A shower's temperature handle needs a limit that the fitter can set once the water runs at a known temperature. This part is that limit. Heights are from the front face of a fixed shroud, toward the user.

1. It sits on a fixed neck from 0 to 4.5 mm with an external spline: module 0.6, 40 teeth, 25.2 mm over the tips. The hole in the shroud behind is 25.5 mm.
2. The handle's skirt turns over it from 1.5 mm up, with a 30.5 mm bore. A 6 mm wide track in the skirt reaches out to a radius of 19.5 mm; its roof is at 4.9 mm. The track's two ends must come up against this part.
3. A quarter turn of the handle is 5 K. The limit must be settable in steps of 1 K or finer.
4. The handle may be forced against it with 5 N m.
5. Damp, warm, out of sight; 20,000 a year.

The ring must fit the neck in many positions and carry one strong tooth. An internal spline over all 40 teeth gives steps of 9°, which is 0.5 K.

At 20,000 a year a mould pays, and it forms the spline at no extra cost, so the ring is moulded in acetal. It doesn't corrode.

The ring is 30 mm across, just inside the skirt's 30.5 mm bore, and 4.5 mm thick, the full length of the spline. It can't come off: the shroud is behind it, and the track's roof is 0.4 mm in front.

The tooth is 5.9 mm wide, so it nests in the 6 mm end of the track. Its tip stops at a radius of 19.2 mm, 0.3 mm clear of the track's outer wall. At 5 N m the skirt pushes on its flank, about 16 mm from the axis, with about 315 N. Over a root of 5.9 × 4.5 mm that is 12 N/mm² in shear.

The part in CadQuery (millimetres):

```python
"""Stop ring. Z points toward the user and is 0 at mid-thickness, 2.25 mm in front of the shroud's face."""

from math import acos, cos, pi, radians, sin, tan
import cadquery as cq

STOP_SPLINE = (0.6, 40)
SPLINE_PLAY = 0.03
HEAD_NECK = (17, 26.5)
HEAD_END = 31
STOP_D, STOP_T, TOOTH_W, TOOTH_R, TOOTH_GAP = 30, HEAD_END - HEAD_NECK[1], 6, 16.5, 0.3  # the gap is between the tooth's tip and the skirt


def spline_outline(spline, play=0):
    """Corners of the teeth, with one on X; with play, those of the socket."""
    (module, teeth), pressure = spline, radians(20)
    pitch, flank = module * teeth / 2, []
    for r in pitch - (0.95 if play else 1.25) * module, pitch, pitch + 1.1 * module + play:
        roll = acos(min(pitch * cos(pressure) / r, 1))
        flank.append((r, pi / 2 / teeth + tan(pressure) - pressure - tan(roll) + roll + play / r))
    tooth = [(r, -half) for r, half in flank] + flank[::-1]
    return [(r * cos(2 * pi * n / teeth + half), r * sin(2 * pi * n / teeth + half)) for n in range(teeth) for r, half in tooth]


base = cq.Workplane("XY", origin=(0, 0, -STOP_T / 2))

tooth = (
    base.center(0, 0.75 * TOOTH_R)
    .slot2D(0.5 * TOOTH_R + TOOTH_W - 0.1, TOOTH_W - 0.1, 90)
    .extrude(STOP_T)
    .intersect(base.circle(TOOTH_R + TOOTH_W / 2 - TOOTH_GAP).extrude(STOP_T))
)

socket = (
    cq.Workplane("XY", origin=(0, 0, -STOP_T))
    .polyline(spline_outline(STOP_SPLINE, SPLINE_PLAY))
    .close()
    .extrude(2 * STOP_T)
)

ring = base.circle(STOP_D / 2).extrude(STOP_T).union(tooth).cut(socket)

result = ring
```
